Two arms swing a rain sampler's lid, one on each side of the frame. Only the near arm is driven. This shaft makes the far arm follow it.

Measured from the frame's middle plane, alike on both sides:

- Dry polymer bushes of 16 mm bore lie from 152.5 to 169.5 mm.
- The arms' inner faces are at 170 mm; the arms are 15 mm thick. Each has a 12 mm square hole with 1 mm corners.
- An M6 screw and an 18 mm washer hold each arm on from outside.

The arms must stand in line with each other and have no play on the shaft. It swings through 113° a few times a day, outdoors and without grease. In a jam, 41 N m passes along it, and 800 N pulls across it 195 mm from the middle plane. The yearly need is 100.

Dry bushes outdoors call for a smooth shaft that resists rust, so I use bright drawn 303 stainless, 16 mm, and turn only its ends. The last 25 mm before each arm is a 15.95 mm journal, for running play in the bush.

Each end is milled to a square of 12.03 mm, a light press in the arm's 12 mm hole. Like flats of both squares are cut in one set-up, which puts the arms in line. The round bar leaves the corners clipped, but at the journal's 15.95 mm not by enough: their edges would lie 5.24 mm from the middle of each flat, while the hole's radii begin at 5 mm, so they would bite about 0.04 mm into the arm. Before the flats are milled, the length of each square is therefore turned down to 15.5 mm, which brings the edges to 4.89 mm and clear of the radii.

The shaft ends 0.3 mm inside the arm's outer face. The washer therefore clamps the arm against the square's shoulder, not the shaft's end. The ends are tapped M6, 27 mm deep.

The square is the weakest section. A jam gives about 120 MPa of shear and 75 MPa of bending, 220 MPa combined. Annealed 303 yields near 240 MPa, so the margin is thin and should be tested.

The part in OpenSCAD (millimetres):

```openscad
// Front shaft. Of bright drawn bar, about its middle; a screw draws each arm against the shoulders of its square.

$fn = 96;

LEAD_IN = 0.5;
BAR = 15;
ARM_IN = 170;
ARM_OUT = ARM_IN + BAR;
JOURNAL_PLAY = 0.05;
FRONT_SHAFT_D = 16;
SQUARE = 12;
SQUARE_PRESS = 0.03;
SQUARE_SHORT = 0.3;
SQUARE_TAP = 27;
FRONT_JOURNAL = 25;
SQUARE_ROUND = 15.5;  // turned before the flats are milled, so that their edges clear the radii of the arm's hole

eps = 0.01;

r = FRONT_SHAFT_D / 2;
journal = (FRONT_SHAFT_D - JOURNAL_PLAY) / 2;
blank = SQUARE_ROUND / 2;
nose = SQUARE / 2 - LEAD_IN;
end = ARM_OUT - SQUARE_SHORT;
step = ARM_IN - FRONT_JOURNAL;

// The square at the upper end, rooted in the journal.
module square_end() {
    across = SQUARE + SQUARE_PRESS;
    intersection() {
        rotate_extrude()
            polygon([[0, step], [blank, step], [blank, end - blank + nose], [nose, end], [0, end]]);
        translate([-across / 2, -across / 2, step - eps])
            cube([across, across, end - step + 2 * eps]);
    }
}

difference() {
    union() {
        cylinder(r = r, h = 2 * step, center = true);
        cylinder(r = journal, h = 2 * ARM_IN, center = true);
        for (side = [0, 1])
            mirror([0, 0, side])
                square_end();
    }
    for (side = [0, 1])
        mirror([0, 0, side])
            translate([0, 0, end - SQUARE_TAP])
                cylinder(d = 6, h = SQUARE_TAP + eps);  // M6
}
```
